The rear gearmotors of a small robot hang inside its outer walls, and something has to fill the 19.4 mm between each gearbox face and its 3 mm wall. The face is 37 mm in diameter, with its shaft 7 mm off centre; four M3 screws come through the wall into threads 3 mm deep, on a 31 mm circle at ±60° and ±120° from the line that runs from the shaft through the face's centre. A 14 mm hub turns with the shaft and passes out through the wall. Behind the face, 13 mm of the gearbox's side are free. The motor can stall at 0.8 N m, and twenty spacers are needed a year.

An off-centre tunnel, four long screw columns and a round seat would take two set-ups to mill, one from each face, with cuts 16.4 mm deep between the columns. At twenty a year, nylon powder printing makes them in one go with no tooling.

A 3 mm flange lies on the gearbox face. From it a lip 2.5 mm deep and 2 mm thick reaches back round the gearbox, with a 37.3 mm bore, so the motor is centred before any screw goes in. Towards the wall stands a tube round the shaft's axis. Its 16 mm bore leaves 1 mm all round the turning hub.

Four arms, 8 mm wide, join the tube to the screws and run the full 19.4 mm. Each screw therefore clamps a solid column from wall to gearbox, not a thin flange. At stall a screw carries 0.8 / (4 x 0.0155) = 13 N sideways, which is small for the 3.3 mm holes.

The part in CadQuery (millimetres):

```python
"""Motor spacer. It stands on a rear gearbox's face, with a lip round it, and reaches to the outer plate; the hub turns inside it."""

import math
import cadquery as cq

M3_CLEAR = 3.3
REAR_TYRE_X = 93.6
HUB_L = 18
HUB_GAP = 1
HUB_CHAMFER = 0.4
HUB_PASSAGE_D = 16  # through a rear motor's spacer and the outer plate
GEARBOX_D = 37
GEARBOX_OFFSET = 7
GEARBOX_PCD = 31
GEARBOX_SCREWS = (-120, -60, 60, 120)
GEARBOX_SEAT_D = GEARBOX_D + 0.3
BOSS_L = 6
MOTOR_SPACER_WALL, MOTOR_SPACER_LIP, MOTOR_SPACER_ARM = 2, 2.5, 8
PLATE_T = 3
OUTER_X = 88
HUB_OFF = BOSS_L + HUB_GAP  # from a gearbox's face to its hub
REAR_MOTOR_X = REAR_TYRE_X - HUB_L - HUB_OFF
MOTOR_SPACER_L = OUTER_X - REAR_MOTOR_X


def sin(angle):
    return math.sin(math.radians(angle))


def cos(angle):
    return math.cos(math.radians(angle))


rim_r = GEARBOX_SEAT_D / 2 + MOTOR_SPACER_WALL
screws = [(GEARBOX_PCD / 2 * sin(a), GEARBOX_OFFSET + GEARBOX_PCD / 2 * cos(a)) for a in GEARBOX_SCREWS]
spacer = (
    cq.Workplane("XY", origin=(0, GEARBOX_OFFSET, -MOTOR_SPACER_LIP))
    .circle(rim_r)
    .extrude(MOTOR_SPACER_LIP + PLATE_T)
    .faces("<Z")
    .workplane(origin=(0, GEARBOX_OFFSET, 0))
    .hole(GEARBOX_SEAT_D, MOTOR_SPACER_LIP)
    .faces("<Z")
    .edges(cq.selectors.RadiusNthSelector(0))
    .chamfer(HUB_CHAMFER)
)
spacer = spacer.union(cq.Workplane("XY").circle(HUB_PASSAGE_D / 2 + MOTOR_SPACER_WALL).extrude(MOTOR_SPACER_L))
for x, y in screws:
    arm = (
        cq.Workplane("XY")
        .center(x / 2, y / 2)
        .slot2D(math.hypot(x, y) + MOTOR_SPACER_ARM, MOTOR_SPACER_ARM, math.degrees(math.atan2(y, x)))
        .extrude(MOTOR_SPACER_L)
    )
    spacer = spacer.union(arm)

result = (
    spacer.faces(">Z")
    .workplane(origin=(0, 0, 0))
    .hole(HUB_PASSAGE_D)
    .pushPoints(screws)
    .hole(M3_CLEAR)
)
```
